A robot stands on a frame with four upright square steel tubes, 130 mm wide, whose facing sides are 390 mm apart. This member ties two neighbouring uprights together at their feet. It is centred on their width, and its underside is level with their lower ends, 15 mm above the floor. At each end a 10 mm gusset plate stands on its upper face, on the centreline, reaching 110 mm along it. When the robot brakes hard, each end sees a bending moment of about 2 kN·m in the vertical plane. The frame is joined permanently, then painted, and stands in a dusty hall. We need 1,200 a year.

The joint is permanent and the uprights are steel, so this is weldable S235 tube, sawn square to 390 mm. I take 130 x 160 with an 8 mm wall. The 130 width matches the uprights, so the sides lie flush, and the 160 stands upright, where the bending is.

The section modulus is about 200,000 mm³, so 2 kN·m gives only 10 MPa. Strength is no issue; the size buys stiffness and a long weld at each end.

Welding closes both ends, and the trapped air would blow through the last of the bead. One 6.6 mm hole at mid-length lets it out. It goes through a single 130 mm wall, which is turned to the floor so that dust doesn't fall in. The cut ends need no other preparation.

The model, in build123d:

```python
"""Rail, drawn on end: its length runs up z from one sawn end at 0, and +y is the side that faces the floor in the frame."""

import math
from build123d import *

def polar(r, angles, at=(0, 0)):
    return [(at[0] + r * math.cos(math.radians(a)), at[1] + r * math.sin(math.radians(a))) for a in angles]


STAND_W = 650
LEG = 130
RAIL_H = 160
TUBE_WALL = 8
RAIL_L = STAND_W - 2 * LEG


def spot(axis, at, h):
    return Vector({"z": (at[0], at[1], h), "y": (at[0], h, at[1]), "x": (h, at[0], at[1])}[axis])


def put(axis, at, h, out=1, turn=0):
    """A place whose z points along the axis, toward out."""
    return Plane(spot(axis, at, h), spot(axis, polar(1, [turn])[0], 0), spot(axis, (0, 0), out)).location


def cylinders(axis, places, d, a, b):
    return [Solid.make_cylinder(d / 2, abs(b - a), Plane(put(axis, at, min(a, b)))) for at in places]


def rounds(axis, places, d, a, b, mode=Mode.ADD):
    add(cylinders(axis, places, d, a, b), mode=mode)


def holes(axis, places, d, a, b):
    rounds(axis, places, d, a, b, Mode.SUBTRACT)


wide = LEG
high = RAIL_H
long = RAIL_L
vent = RAIL_L / 2

with BuildPart() as tube:
    with BuildSketch():
        RectangleRounded(wide, high, TUBE_WALL)
        Rectangle(wide - 2 * TUBE_WALL, high - 2 * TUBE_WALL, mode=Mode.SUBTRACT)
    extrude(amount=long)
    holes("y", [(0, vent)], 6.6, 0, high)  # vent for welding

result = tube.part
```
